Two small driven wheels pull a 0.7 kg floor robot over tiles, laminate and wood, and each needs a tyre that grips: 200,000 a year. The wheel's axis runs 12 mm above the floor and is the datum.

The hard plastic rim is 20 mm across and 6 mm wide. Round its middle runs a ridge 0.6 mm high, 2 mm wide at its foot and 0.8 mm at its top. Each tyre carries about 1.5 N and has to pass on about 1 N of pull. When the robot is blocked, the tyre slips and is scrubbed sideways as the wheels swing round. It must not creep off the rim then. The wheel turns in a slot 7.4 mm wide, under a ceiling 12.8 mm above the axis. Fitting is by hand, without glue.

A thermoplastic elastomer grips hard floors and runs on an ordinary injection press, with no curing.

The tyre is 24 mm across outside, to suit the axle's height, and 6 mm wide like the rim, which leaves 0.7 mm on each side in the slot. Its bore is 19.5 mm, so it stretches by 2.6 per cent over the 20 mm rim and holds itself on. Stretching adds about 0.2 mm to its radius, which the room above allows. The axle then rides up to 12.2 mm above the floor, which does no harm: the robot's nose only stands 0.2 mm higher.

Friction alone wouldn't stop it walking sideways while the wheels are scrubbed round. A groove in the bore therefore fits over the rim's ridge and locks it in place. In the mould that groove is an undercut, but the soft tyre stretches about 6 per cent and strips off the core, so no slide is needed.

The outer edges are rounded by 1.2 mm, so that they don't catch on floor joints when the tyre is dragged sideways. That leaves 3.6 mm of flat tread.

The part in CadQuery (millimetres):

```python
"""Tyre, lying flat: the wheel's axis is z, and z = 0 is the middle of its width."""

import cadquery as cq

WHEEL_D = 24
WHEEL_W = 6
WHEEL_RIM_R = 10
WHEEL_RIDGE = (0.6, 1.4)
TYRE_STRETCH = 0.25  # on the radius
SHOULDER_R = 1.2

r, half, (ridge_h, ridge_w) = WHEEL_RIM_R - TYRE_STRETCH, WHEEL_W / 2, WHEEL_RIDGE

tyre = (
    cq.Workplane("XZ")
    .moveTo(r + ridge_h, ridge_w / 2 - 0.3)
    .lineTo(r, ridge_w / 2 + 0.3)
    .lineTo(r, half)
    .lineTo(WHEEL_D / 2 - SHOULDER_R, half)
    .tangentArcPoint((SHOULDER_R, -SHOULDER_R))
    .lineTo(WHEEL_D / 2, -half + SHOULDER_R)
    .tangentArcPoint((-SHOULDER_R, -SHOULDER_R))
    .lineTo(r, -half)
    .lineTo(r, -ridge_w / 2 - 0.3)
    .lineTo(r + ridge_h, -ridge_w / 2 + 0.3)
    .close()
    .revolve(360, (0, 0, 0), (0, 1, 0))
)

result = tyre
```
